Plate between the clean-air space of a dust extractor and the fan above it. Air reaches the fan through this plate.

- Datum: the fan's axis on the plate's upper face; y rearward.
- The housing's inner faces are at x ±368 and y 208, with rear corners of 2 radius. The chamber's back wall is at y -210.
- On top stand an intake ring, 142 outside, 138 inside and 19 high, on the axis, and the fan's spiral wall, which reaches x 188 and y -202 to 174 and runs out to the left side.
- The impeller's blades start at z 17, 77 from the axis, and run at 2800 rpm.
- With the filter out, a hand can reach up from below through a 200 hole. It must not get to the blades.
- Flow 600 m³/h; pressure above up to about 900 Pa higher than below.
- 150 needed yearly.

An open intake of 138 would let a hand through to blades only 17 above. I therefore leave the sheet in place there and cut it into a grille, which saves a separate guard and its fixing.

Eleven slots, 8 wide, keep fingers from the blades. A fingertip does enter such a slot, and ISO 13857 asks for 20 from there to the danger. The blades are only 17 up, but the intake ring stands 19 high in front of them: from a slot's end a finger must go 19 up and 8 out over the ring, 27 in all. The slots stand 11 apart, with webs of 3 between them, and are 73 to 136 long so that their ends follow the intake ring and stay 1 inside its bore. Together they open about 9800 mm², so the air passes at 0.167 / 0.0098 = 17 m/s. That costs some suction, which I accept for the guard.

The rest is a plain floor, 736 x 418, for ring and spiral wall to be welded to. The pressure on it is 900 x 0.736 x 0.418 = 277 N, spread over the area and carried by welded edges, so 2 mm S235 will do. A laser cuts outline and slots together; there are no bends.

CAD program (FreeCAD, mm):

```python
"""Fan deck. z 0 is the plate's lower face; the brief's datum, on the upper face, is at z 2."""

from math import sqrt

import FreeCAD as App
import Part
from FreeCAD import Vector

T = 2
EXT_W = 740
EXT_D = 420
FAN_INLET_D = 142
GUARD_SLOT = 8


def oblong(w, h):
    """A face with fully rounded ends, centred on the origin."""
    x, r = w / 2 - h / 2, h / 2
    edges = [
        Part.LineSegment(Vector(-x, -r, 0), Vector(x, -r, 0)).toShape(),
        Part.Arc(Vector(x, -r, 0), Vector(x + r, 0, 0), Vector(x, r, 0)).toShape(),
        Part.LineSegment(Vector(x, r, 0), Vector(-x, r, 0)).toShape(),
        Part.Arc(Vector(-x, r, 0), Vector(-x - r, 0, 0), Vector(-x, -r, 0)).toShape(),
    ]
    return Part.Face(Part.Wire(edges))


def extractor_deck(t=T):
    x, y = EXT_W / 2 - T, EXT_D / 2
    deck = Part.makeBox(2 * x, 2 * y - T, t, Vector(-x, -y, 0))
    corners = [e for e in deck.Edges
               if abs(e.CenterOfMass.z - t / 2) < 1e-6 and e.CenterOfMass.y > 0]
    return deck.makeFillet(T, corners)


slots = []
for y in range(-55, 56, 11):
    width = round(2 * sqrt((FAN_INLET_D / 2 - 7) ** 2 - y ** 2)) + GUARD_SLOT
    slot = oblong(width, GUARD_SLOT).translated(Vector(0, y, -T))
    slots.append(slot.extrude(Vector(0, 0, 3 * T)))

result = extractor_deck().cut(slots)
Part.show(result)
```
